To keep its water hose clear, a robot swings it on an arm that must reach past the machine's front edge, 834 mm from the swivel's axis. Along the arm from that axis, a socket with a 32.25 bore holds it from 42 to 87, with a level 4 mm cross pin at 73; the hose, 14.4 over its wrap, comes from a port 37 above the arm's middle line, 78 out, and must get inside the arm without a bend tighter than 40 radius. At the tip a plug with a 28.7 spigot goes in, held by an M4 screw from below, 8 from the end. A snag pulls the tip down with 100 N, sun and spray are constant, and 200 are made a year.

A plain tube is arm and hose guard in one. I saw 32 x 1.5 in 6061-T6 to 934, so that it runs from the socket's floor at 42 to 976 and puts the tip 142 past the front edge.

The hose dives in from above through a slot from 142 to 226, long enough for its easy bend and 15 wide for the wrapped hose. The slot lies in the top, where a pull on the tip puts the metal in tension, so it is the weak place. There the moment is 100 x 826 = 83 N m on a section modulus of about 630 mm³, or 130 MPa, against a yield near 275. A 1 mm wall would bring it to about 185, too close for hire use.

The pin's 4.2 holes go through the sides, on the neutral line, where they cost no strength. A 4.5 hole underneath takes the plug's screw. Dark anodising protects it outdoors.

The slot also lets spray in, and the socket closes one end and the plug the other, so without a drain a puddle would stay in the tube. A 6 hole underneath at 920 lets it out. It is clear of the plug, which reaches in 44, and the moment there is under 6 N m, so the hole costs no strength that matters.

The model, in CadQuery:

```python
"""Boom tube. Lies along x, measured from the swivel's axis."""

import cadquery as cq

CLEAR = {3: 3.4, 4: 4.5, 5: 5.5, 6: 6.6, 8: 8.5}
SOCKET_END = 87
SOCKET_DEEP = 45
SOCKET_PIN_AT = 73
SOCKET_PIN = (4, 36)
TUBE_D, TUBE_WALL, TUBE_END, TUBE_SLOT = 32, 1.5, 976, (142, 226, 15)

TUBE_START, CAP_SCREW = SOCKET_END - SOCKET_DEEP, 8
TUBE_CAP_HOLE = (TUBE_END - CAP_SCREW, 0)
TUBE_DRAIN = (920, 6)  # place along the tube, just behind the plug, and diameter

first, last, width = TUBE_SLOT
tube = (
    cq.Workplane("YZ", origin=(TUBE_START, 0, 0))
    .circle(TUBE_D / 2)
    .circle(TUBE_D / 2 - TUBE_WALL)
    .extrude(TUBE_END - TUBE_START)
)
slot = (
    cq.Workplane("XY")
    .center((first + last) / 2, 0)
    .slot2D(last - first, width)
    .extrude(TUBE_D)
)
pin_hole = (
    cq.Workplane("XZ")
    .center(SOCKET_PIN_AT, 0)
    .circle((SOCKET_PIN[0] + 0.2) / 2)
    .extrude(TUBE_D, both=True)
)
cap_hole = cq.Workplane("XY").center(*TUBE_CAP_HOLE).circle(CLEAR[4] / 2).extrude(-TUBE_D)
drain = cq.Workplane("XY").center(TUBE_DRAIN[0], 0).circle(TUBE_DRAIN[1] / 2).extrude(-TUBE_D)

result = tube.cut(slot).cut(pin_hole).cut(cap_hole).cut(drain)
```
